Wanted: a plain bearing for the driven end of a pool robot's brush roller. It runs in pool water with fine sand, and never sees grease.

The roller's acetal journal is 14.95 mm in diameter where it passes the boss's outer face, and narrows inward by 0.02 mm per mm of length. It turns at 75 rpm, both ways. The bearing sits in a moulded boss; measure from the boss's outer face. The bore there is 19.0 mm and narrows inward at the same rate. The boss is 24.4 mm across outside. Two opposite keyways, 2.8 mm wide, run from the bore out through its wall; they are open to that face and reach 3.2 mm in from it. A gear turns 1.7 mm outside the face, and the roller's end turns 9.5 mm inside it.

The load is about 20 N in normal work and 190 N for two seconds when a brush jams. Play should let sand wash through. 120,000 a year.

HDPE slides well on acetal with water as the only lubricant, and it doesn't swell. At this number the bush is injection moulded.

The bore follows the journal's taper and is moulded 0.33 mm larger in diameter all along. The press into the boss closes it by about 0.08 mm, which leaves 0.25 mm for fine sand to wash through. Over 10 mm of length, 190 N gives 190 / (15 × 10) = 1.3 MPa. That is low for HDPE, and normal work is far below it.

Outside, the bush tapers like the boss and is 0.08 mm larger, a light press. The press alone might creep loose, so two keys 2.5 mm wide drop into the keyways and stop it from turning. A flange 1.4 mm thick sets the depth. It ends 0.3 mm short of the gear, which therefore keeps the bush from working out. The inner end stays 0.5 mm clear of the roller.

CAD program (CadQuery, mm):

```python
"""Roller bush, about the roller's axis. x runs outward from the robot's middle; the boss's outer face is at x = 129.5."""

from math import radians, tan
import cadquery as cq

TAPER = 0.01  # of journals and their bores, a side
ROLLER_JOURNAL_D = 15
ROLLER_BUSH_D = 19
SIDE_X = 124.5
CHEEK_X = 121.3

r, bore, flange = ROLLER_BUSH_D / 2 + 0.04, ROLLER_JOURNAL_D / 2 + 0.15, SIDE_X + 5

bush = (
    cq.Workplane("XY")
    .polyline([
        (CHEEK_X - 0.8, bore - 10 * TAPER),
        (CHEEK_X - 0.8, r - 0.5),
        (CHEEK_X, r - (flange - CHEEK_X) * TAPER),
        (flange, r),
        (flange, r + 2),
        (flange + 1.4, r + 2),
        (flange + 1.4, bore + 0.4),
        (flange + 1, bore),
    ])
    .close()
    .revolve(360, (0, 0, 0), (1, 0, 0))
)

narrowing = 2 * 3.5 * tan(radians(1))
key = (
    cq.Workplane("YZ", origin=(flange - 3, r + 0.35, 0))
    .rect(2.7 - narrowing, 2.5 - narrowing)
    .workplane(offset=3.5)
    .rect(2.7, 2.5)
    .loft(ruled=True)
)

result = bush.union(key).union(key.mirror("XZ"))
```
